When the user of a forearm cradle raises the wrist to drink, the forearm slides back. This part stops it behind the elbow, with up to 40 N pushing rearwards.

Positions are from the cradle's tilt axis, at mid-width: x toward the elbow, z up, y negative on the boom's side. It is carried by an ear on the cradle's 3 mm side wall, rounded at 13 mm radius about x = 39, z = 46, with its outer face at y = −47, flat above z = 44; below that the wall curves inward. Nothing may stand proud inside the wall, where the forearm lies. The elbow rests at about x = 130, z = 50, y = −15, against a soft pad 6.5 mm thick with its tape. At full height and tilt a hub passes close behind, so keep within x = 145. It is wiped clean daily. One per arm, 200 a year.

One flat blank with one bend does this job, so it is laser-cut from 6.35 mm 5052-H32, which bends without cracking at a 10 mm inside radius, and anodised.

A 14 mm radius eye covers the ear. From it a tapered arm runs back and rises to a plate 17 mm high, bent across behind the elbow. The plate's front is at x = 137, which leaves room for the pad, and its back at 143.4. The blank reaches its full height before the bend, so it lies square on the die.

The push acts about 37 mm to the side of the arm: 40 N × 37 mm = 1.5 N m. The narrow neck is 7.5 mm wide and rises at about 47°, so it takes this as 1.0 N m of sideways bending, 20 MPa, and 1.1 N m of twist, 16.5 MPa in shear. The push also acts 17 mm above the neck, which adds 11 MPa at its edges, where the twist adds least. I estimate √(20² + 3 × 16.5²) = 35 MPa at worst, under a quarter of the 160 MPa yield, still to be tested.

An M4 thread takes one countersunk screw from inside the ear, so its head is flush. Two 3 mm pegs in blind holes, 16 mm apart, keep the stay from turning on that screw.

The model, in build123d:

```python
"""Elbow stay."""

from typing import NamedTuple
from build123d import *

FRONT = (0, -1, 0)
BACK = (0, 1, 0)
PITCH = {2: 0.4, 2.5: 0.45, 3: 0.5, 4: 0.7, 5: 0.8, 6: 1}  # ISO coarse threads
CLEAR = {2: 2.2, 2.5: 2.9, 3: 3.4, 4: 4.5}  # clearance holes
SINK = 2.24  # ISO 10642 head over thread diameter
TIGHT = 0.02
PLATE = 3.04  # stock sheet


class Holes(NamedTuple):
    """Like holes that enter at spots and run along way. kind: drill, ream, tap (depth of thread) or sunk (for a countersunk screw of size d)."""
    kind: str
    d: float
    spots: list
    way: tuple
    depth: float
    through: bool = True

    @property
    def drilled(self):
        return self.depth + 2 * PITCH[self.d] * (not self.through) if self.kind == "tap" else self.depth + 0.7 * (self.kind == "ream" and not self.through)

    def places(self, lift=0):
        """Where a screw's seat lies in each hole, lift above its mouth."""
        return [Location(Plane(Vector(spot) - Vector(self.way) * lift, z_dir=-Vector(self.way))) for spot in self.spots]


TROUGH_BEND = 36
TROUGH_FLAT = 8
TROUGH_R = TROUGH_BEND + PLATE
TROUGH_SIDE = TROUGH_FLAT + TROUGH_R
STAY_EYE, STAY_EYE_R = (39, 46), 14
STAY_TOP = [(49.5, 51), (57.5, 43), (73, 34.5), (91, 30.5), (102, 32), (109, 37), (113.5, 45.5), (114.5, 53)]
STAY_LOW = [(40, 33), (52, 27), (67, 20), (89, 17.5), (103, 22), (116, 33.5), (121.5, 40), (126, 43)]
STAY_HIGH, STAY_CORNER = 60, 4  # before the bend it rises to its full height, so that it lies square on the bending die
STAY_T, STAY_BEND = 6.35, 10  # the forearm that slides onto it at full tilt puts about 35 MPa on its neck, under a quarter of its yield
STAY_BACK = 137
STAY_REACH = 10
STAY_SCREW = (STAY_EYE[0], 49)
STAY_PEG = (3, 6)
PEG_PITCH = 16
EAR_PEG_HOLES = Holes("drill", STAY_PEG[0] + 0.1, [(STAY_SCREW[0] + side * PEG_PITCH / 2, -TROUGH_SIDE, STAY_SCREW[1]) for side in (-1, 1)], BACK, PLATE)
STAY_TAP = Holes("tap", 4, [(STAY_SCREW[0], -TROUGH_SIDE, STAY_SCREW[1])], FRONT, STAY_T)
PEG_SUNK = 3.2
STAY_PEG_HOLES = Holes("drill", STAY_PEG[0] - TIGHT, EAR_PEG_HOLES.spots, FRONT, PEG_SUNK + 0.5, False)  # blind, and reamed to the floor


def half_section(corners):
    """A turned piece's outline through (radius, z); a third number chamfers that corner."""
    points = []
    for before, (r, z, *cut), after in zip([corners[-1], *corners], corners, [*corners[1:], corners[0]]):
        here = Vector(r, z)
        points += [here + (Vector(*other[:2]) - here).normalized() * cut[0] for other in (before, after)] if cut else [here]
    with BuildSketch(Plane.XZ) as half:
        Polygon(*points, align=None)
    return half.sketch


def drill(*patterns):
    """Cuts each pattern of holes into the piece that is being built."""
    for h in patterns:
        r = (CLEAR[h.d] if h.kind == "sunk" else h.d) / 2
        core = {"tap": r - PITCH.get(h.d, 0) / 2, "ream": r - 0.1}.get(h.kind, r)
        start = [(SINK * h.d / 2, 0.5), (SINK * h.d / 2, 0), (r, r - SINK * h.d / 2)] if h.kind == "sunk" else [(r, 0)]
        end = [(0, -h.depth)] if h.through else [*([(core, -h.depth), (core, -h.drilled)] if core < r else []), (0, -h.drilled - 0.6 * core)]
        tool = Solid.revolve(half_section([(0, start[0][1]), *start, (r, -h.depth), *end]).face(), 360, Axis.Z)
        with Locations(*h.places()):
            add(tool, mode=Mode.SUBTRACT)


ACROSS = Plane(origin=(0, 0, 0), x_dir=(1, 0, 0), z_dir=(0, -1, 0))  # (x, z) spots; heights count toward -y


def stay_plan(end):
    """The stay from its eye to x = end, as (x, z)."""
    with BuildSketch() as plan:
        with BuildLine():
            top = Spline(*STAY_TOP, tangents=[(0.6, -0.8), (0, 1)])
            low = Spline(*STAY_LOW, tangents=[(0.9, -0.45), (1, 0)])
            FilletPolyline(top @ 1, (STAY_TOP[-1][0], STAY_HIGH), (end, STAY_HIGH), radius=STAY_CORNER)
            Polyline((end, STAY_HIGH), (end, STAY_LOW[-1][1]), low @ 1)
            Line(top @ 0, low @ 0)
        make_face()
        with Locations(STAY_EYE):
            Circle(STAY_EYE_R)
    return plan.sketch


low, high, inner = STAY_LOW[-1][1], STAY_HIGH, -TROUGH_SIDE
with BuildPart() as stay:
    extrude(ACROSS.offset(TROUGH_SIDE) * stay_plan(STAY_BACK - STAY_BEND), amount=STAY_T, dir=FRONT)
    with BuildSketch(Plane.XY.offset(low)):  # its end is bent across, behind the upper arm
        with Locations((STAY_BACK - STAY_BEND, inner + STAY_BEND)):
            Circle(STAY_BEND + STAY_T)
            Circle(STAY_BEND, mode=Mode.SUBTRACT)
            Rectangle(STAY_BEND + STAY_T, STAY_BEND + STAY_T, align=(Align.MIN, Align.MAX), mode=Mode.INTERSECT)
        with Locations((STAY_BACK, inner + STAY_BEND)):
            Rectangle(STAY_T, STAY_REACH - inner - STAY_BEND, align=Align.MIN)
    extrude(amount=high - low)
    drill(STAY_TAP, STAY_PEG_HOLES)

result = stay.part
```
